When the driver lets the parking brake off, a spring must bring the caliper's lever and its cable back and hold the lever on its stop with at least 0.5 N m. Seen from the rear, from the lever's pivot, the wire's seat in the 3.5 mm thick lever is a 4 mm slot 28.1 mm right and 24.3 mm up. The fixed seat is a 5 mm wide notch in a 4.5 mm plate, 58.7 mm right and 9.6 mm down, 15 mm forward of the lever's rear face. The lever turns 40° clockwise, which brings the seats from 46 mm to 24 mm apart. It works in the open, wet and salted, and 20,000 are needed each year.

The seats close by 22 mm, about half their distance, which suits a torsion spring with two long legs. I make it of 2.5 mm stainless 301 wire, which needs no plating against salt, coiled and hooked on a wire former.

The coil is 25.5 mm outside with about 3.4 turns, and sits below and to the right of the pivot, held only by its ends. Its rate is about 24 N mm per degree, so 35° of preload puts some 0.85 N m into the coil. After the legs' own flexing I expect about 0.8 N m on the lever at rest, to be tested. The program draws the spring in this loaded state, with its legs 28° apart; the former must wind it with them 63° apart, or it has no preload.

One leg ends in a pin that passes through the lever's slot and turns back on its front side, so it can't jump out. The other leans 16° forward to reach the fixed notch and curls 115° round its edge.

The part in CadQuery (millimetres):

```python
"""Return spring, drawn loaded, as it sits with the lever at rest; free, its legs stand 35 degrees further open.

Seen from the rear, x runs right and z up from the lever's pivot; y runs forward, and the lever's rear face is at y = -14.5.
"""

import math
import cadquery as cq

DRAFT = 2
WIRE_D, COIL_AT, COIL_R, COIL_PITCH, COIL_FRONT = 2.5, (25.5, -23.5), 11.5, 3, -19
LEG_ANGLES = (73, 45)
LEG_LENGTHS = (43.5, 32)
COIL_TURNS = 3
COIL_ANGLE = 360 * COIL_TURNS + 180 + LEG_ANGLES[1] - LEG_ANGLES[0]
PIN_R, PIN_L, BARB_L = 3, 10, 8  # through the lever and back along its front side
SPLAY, SPLAY_AT, SPLAY_R = 16, 2, 8  # the second leg leans forward to the fixed notch
CURL_R, CURL_ANGLE, CURL_L = 4.5, 115, 5


def away(length, angle, start=(0, 0)):
    return start[0] + length * math.cos(math.radians(angle)), start[1] + length * math.sin(math.radians(angle))


def lean(height, angle=DRAFT):
    return abs(height) * math.tan(math.radians(angle))


def on_axis(y, x=0, z=0):
    """Stands a piece with its z forward, along the lever's pivot."""
    return cq.Location((x, y, z), (1, 0, 0), -90)


def spring_path():
    """From the end in the lever, down one leg, round the coil and up the other leg to the hook in the fixed notch."""
    coil = cq.Wire.makeHelix(COIL_PITCH, COIL_PITCH * COIL_ANGLE / 360, COIL_R, lefthand=True).Edges()[0]
    coil = coil.moved(on_axis(COIL_FRONT, *COIL_AT) * cq.Location((0, 0, 0), (0, 0, 1), -90 - LEG_ANGLES[0]))
    coil_start, coil_end = coil.startPoint(), coil.endPoint()
    first, second = (cq.Vector(x, 0, z) for x, z in (away(1, angle) for angle in LEG_ANGLES))

    knee = coil_start + first * (LEG_LENGTHS[0] + PIN_R)
    behind = knee + cq.Vector(0, PIN_L, 0)
    first_leg = cq.Wire.makePolygon([behind - first * BARB_L, behind, knee, coil_start]).fillet(PIN_R)

    side, kink = cq.Vector(0, 1, 0).cross(second), coil_end + second * SPLAY_AT
    onward = (second + cq.Vector(0, lean(1, SPLAY), 0)).normalized()
    end = kink + onward * LEG_LENGTHS[1]
    second_leg = cq.Wire.makePolygon([coil_end, kink, end]).fillet(SPLAY_R)

    curl = cq.Edge.makeThreePointArc(
        *[
            end + side * (CURL_R * (1 - math.cos(a))) + onward * (CURL_R * math.sin(a))
            for a in (0, math.radians(CURL_ANGLE / 2), math.radians(CURL_ANGLE))
        ]
    )
    tip = cq.Edge.makeLine(curl.endPoint(), curl.endPoint() + curl.tangentAt(1) * CURL_L)
    return cq.Wire.assembleEdges([*first_leg.Edges(), coil, *second_leg.Edges(), curl, tip])


path = spring_path()
result = (
    cq.Workplane(cq.Plane(origin=path.startPoint(), normal=path.tangentAt(0)))
    .circle(WIRE_D / 2)
    .sweep(path, transition="transformed")
)
```
